One level rail in the side of our shelving cart carries the push handle. It runs between two posts of 45 mm aluminium profile whose facing sides are 605 mm apart. The posts have T-slots with an 8.4 mm mouth, and small key holes on the rail's centre line.

The rail also has to hold windows above and below it, 8 mm thick and reaching in up to 14.5 mm, and one edge of a shelf on its inner side, with 125 N on it. The shelf's M6 fixings should stay adjustable along the rail. The handle's two feet stand on the outer face, 163 mm to either side of the middle, and have M5 threads 11 mm deep. People push and pull it with up to 200 N. No screw may show outside. One per cart, 200 a year.

Windows on two sides and adjustable fixings on a third all ask for slots, so I saw the rail from the same 45 × 45 mm 6063 profile as the posts. Its 8.4 mm slots take the 8 mm windows directly, and the inner one takes slot nuts for the shelf. At 605 mm it fits between the posts. Both ends of the core are tapped M8, 22 mm deep; the screw heads sit in the posts' slots and are tightened through the key holes.

The handle is drawn on from inside. An M5 cap head is 8.5 mm across and won't pass the slot's mouth, so I open it to 10 mm at both places, 14.5 mm deep. The head then bears on the core and not on the thin lips, which it would overlap by only 0.05 mm on each side. From there a 5.5 mm hole runs out to the handle's foot. A 40 mm screw gets 9.5 mm of thread.

CAD program (build123d, mm):

```python
"""Handle rail. It lies along Z with its middle on the origin; +X is its inner side and +Y its top."""

import functools
from build123d import *

PROFILE, PROFILE_R, SLOT_W = 45, 4, 8.4
PROFILE_LIP, PROFILE_WALL, SLOT_ROOM_W, CORE_HALF, CORE_FLAT, CORE_BORE = 2.5, 1.3, 19, 8, 8.8, 6.8
POST_X = 325
SIDE_RAIL_L = 2 * POST_X - PROFILE
HANDLE_PITCH = 326
CLEAR = {3: 3.4, 4: 4.5, 5: 5.5, 6: 6.6, 8: 9}
DOWN = (Align.CENTER, Align.CENTER, Align.MAX)
X = Vector(1, 0, 0)
Z = Vector(0, 0, 1)


def facing(point, way):
    """A place at point, with its +Z along way."""
    return Plane(origin=point, z_dir=way).location


@functools.cache
def cart_profile(open_sides):
    """45 x 45 section with four rooms round its core; those on the sides named by their angle open as 8 mm T-slots."""
    half, room, lip = PROFILE / 2, SLOT_ROOM_W / 2, PROFILE / 2 - PROFILE_LIP
    web, hollow, root = 1.4, half - 2 * PROFILE_WALL - room, (CORE_HALF + CORE_FLAT / 2) / 2
    flank = [(lip, room), (room + web, room), (root + web / 2, root - web / 2), (CORE_HALF, CORE_FLAT / 2)]
    with BuildSketch() as section:
        RectangleRounded(PROFILE, PROFILE, PROFILE_R)
        Circle(CORE_BORE / 2, mode=Mode.SUBTRACT)
        with PolarLocations(0, 4):
            Polygon(*flank, *[(x, -y) for x, y in reversed(flank)], align=None, mode=Mode.SUBTRACT)
        with GridLocations(*[PROFILE - 2 * PROFILE_WALL - hollow] * 2, 2, 2):
            RectangleRounded(hollow, hollow, PROFILE_R - PROFILE_WALL, mode=Mode.SUBTRACT)
        with Locations(*[Rot(0, 0, angle) for angle in open_sides]):
            mouth = SLOT_W / 2
            Polygon((lip, -mouth), (half - 1, -mouth), (half, -mouth - 1.5), (half, mouth + 1.5), (half - 1, mouth), (lip, mouth), align=None, mode=Mode.SUBTRACT)
    return section.sketch


ALL_SIDES = (0, 90, 180, 270)
RAIL_THREAD_L = 22


def rail(length, open_sides=ALL_SIDES):
    with BuildPart() as bar:
        extrude(cart_profile(open_sides), length / 2, both=True)
        with Locations(facing(Z * length / 2, Z), facing(Z * -length / 2, -Z)):
            Cylinder(4, RAIL_THREAD_L, align=DOWN, mode=Mode.SUBTRACT)
    return bar.part


HANDLE_HEAD_D = 10

with BuildPart() as bar:
    add(rail(SIDE_RAIL_L))
    with Locations(*[facing((PROFILE / 2, 0, s * HANDLE_PITCH / 2), X) for s in (1, -1)]):
        CounterBoreHole(CLEAR[5] / 2, HANDLE_HEAD_D / 2, PROFILE / 2 - CORE_HALF, PROFILE)

result = bar.part
```
